This piece carries the rocking front axle of a 100 kg platform vehicle. We need 200 a year. Datum: the front bulkhead's face, on the centre line; heights are from the floor.

- It is welded to the bulkhead, underside at 100. Side beams back the bulkhead 162 either side.
- Two upright lugs, 6 thick and 36 wide, pass up through it, centred 42.6 and 87.4 ahead. Below it each lug is a beam that bears on its underside and is welded to the lower props at both ends, 24 deep in the middle and 12 at the ends. They push up with 1100 N, or 3700 N near tipping, when a buffer also presses down with 2600 N, 75 off centre and 70.5 ahead.
- Props stand under it 78 to 81 either side, and on it at 187.
- The castor feet begin 104 off centre and 39 ahead.
- It carries a loudspeaker that sounds downward (44 opening, M3 on a 42 square) at 30 ahead, 48 to one side; a module (M4, 62 apart) at 29, 58 to the other; a lead bush (19.1 hole) at 17; a sensor carrier (M5) at 103, 50 either side; and a sensor bracket (M5) on a face at 120, 35 either side, height 76.

The load comes up between two castors, so the plate is a T. A tongue 196 wide passes between the feet with 6 mm to spare each side. Wings 36 deep, 3 short of the feet, run out to 192 and carry the thrust past the side beams; they also seat the upper props. The inner corners have an 8 mm radius, because the tongue's load turns there.

I take 3 mm S235, laser cut, folded and welded in. The nose folds down 25 mm, which stiffens the free edge between the props and gives the sensor bracket its upright face. A tab below the fold reaches its screws.

The lug slots are 6.4 wide for 6 mm lugs, so the lugs go in easily from below and can still be lined up before welding. The loudspeaker's M3 holes are tapped in the plate; the M4 and M5 holes take pressed-in nuts.

CAD program (CadQuery, mm):

```python
"""Castor bridge. Its tongue carries the front axle, between the castors; its wings take the tongue's thrust out to the side beams.

X runs ahead from the vehicle's middle, so the bulkhead's face is at X = 190; Z is the height from the floor.
"""

import cadquery as cq

PLATE = 3
POST, POST_X = 40, 210
BAY_X = POST_X - POST / 2
CLINCH = {3: 4.2, 4: 5.4, 5: 6.4}  # holes for self-clinching nuts and standoffs
CASTOR_H = 100
BRIDGE_X, BRIDGE_Y, BRIDGE_Z, BRIDGE_HEM_Z = 310, 192, CASTOR_H + PLATE, 78
TONGUE_Y = 98
WING_W = 36
ARM_W = 40
BUSH_FLANGE = 1
PIVOT_LUG = 4
LUG_PLAY = 0.4
LUG_SPAN = ARM_W + 2 * (BUSH_FLANGE + LUG_PLAY + PIVOT_LUG)
FRONT_PIVOT_X = 255
AXLE_LUG = 6
AXLE_LUG_ROOT = 36
AXLE_LUG_XS = (FRONT_PIVOT_X - LUG_SPAN / 2, FRONT_PIVOT_X + LUG_SPAN / 2 - AXLE_LUG)
CARRIER_SCREW = (293, 50)
TAPE_SIZE = (24, 110, 16)
BRACKET_SCREWS, BRACKET_SCREW_Z, TAPE_GROMMET, TAPE_GROMMET_D = 70, 76, (207, 0), 19.1
SPEAKER_AT = (220, 48)
SPEAKER_CUT = 44
SPEAKER_SCREWS = 42
VOICE_AT = (219, -58)
MODULE_SCREWS = 62


def pairs(y):
    return (-y, y)


def grid(dx, dy, x=0, y=0):
    """The corners of a rectangle of holes, or its two ends."""
    return sorted({(x + i * dx / 2, y + j * dy / 2) for i in (-1, 1) for j in (-1, 1)})


CARRIER_HOLES = grid(0, 2 * CARRIER_SCREW[1], CARRIER_SCREW[0])
VOICE_HOLES = grid(0, MODULE_SCREWS, *VOICE_AT)
SPEAKER_HOLES = grid(SPEAKER_SCREWS, SPEAKER_SCREWS, *SPEAKER_AT)
BRACKET_HOLES = [(y, BRACKET_SCREW_Z) for y in pairs(BRACKET_SCREWS / 2)]

# the tongue, with its front edge folded down; the bend has the inside radius PLATE
tongue = (
    cq.Workplane("XZ")
    .moveTo(BRIDGE_X, BRIDGE_HEM_Z)
    .lineTo(BRIDGE_X, BRIDGE_Z - 2 * PLATE)
    .tangentArcPoint((BRIDGE_X - 2 * PLATE, BRIDGE_Z), relative=False)
    .lineTo(BAY_X, BRIDGE_Z)
    .lineTo(BAY_X, CASTOR_H)
    .lineTo(BRIDGE_X - 2 * PLATE, CASTOR_H)
    .tangentArcPoint((BRIDGE_X - PLATE, BRIDGE_Z - 2 * PLATE), relative=False)
    .lineTo(BRIDGE_X - PLATE, BRIDGE_HEM_Z)
    .close()
    .extrude(TONGUE_Y, both=True)
)
wings = cq.Workplane(origin=(BAY_X, 0, CASTOR_H)).box(
    WING_W, 2 * BRIDGE_Y, PLATE, centered=(False, True, False)
)
bridge = (
    tongue.union(wings)
    .edges("|Z")
    .edges(
        cq.selectors.BoxSelector(
            (BAY_X + WING_W - 1, -TONGUE_Y - 1, CASTOR_H),
            (BAY_X + WING_W + 1, TONGUE_Y + 1, BRIDGE_Z),
        )
    )
    .fillet(8)
)

# the tab and the holes for sensor carrier, sensor bracket and lead bush
tab_z = BRACKET_SCREW_Z - 12
tab = cq.Workplane(origin=(BRIDGE_X - PLATE, 0, tab_z)).box(
    PLATE, TAPE_SIZE[1], BRIDGE_HEM_Z - tab_z, centered=(False, True, False)
)
bridge = (
    bridge.union(tab)
    .copyWorkplane(cq.Workplane("YZ", origin=(BRIDGE_X, 0, 0)))
    .pushPoints(BRACKET_HOLES)
    .hole(CLINCH[5], PLATE)
)

bridge = (
    bridge.copyWorkplane(cq.Workplane("XY", origin=(0, 0, BRIDGE_Z)))
    .pushPoints([TAPE_GROMMET])
    .hole(TAPE_GROMMET_D)
    .pushPoints(CARRIER_HOLES)
    .hole(CLINCH[5])
    # the axle lugs rise through these
    .pushPoints([(x + AXLE_LUG / 2, 0) for x in AXLE_LUG_XS])
    .slot2D(AXLE_LUG_ROOT + AXLE_LUG + 0.4, AXLE_LUG + 0.4, 90)
    .cutBlind(-PLATE)
    .pushPoints([SPEAKER_AT])
    .hole(SPEAKER_CUT)
    .pushPoints(SPEAKER_HOLES)
    .hole(3)  # tapped M3
    .pushPoints(VOICE_HOLES)
    .hole(CLINCH[4])
)

result = bridge
```
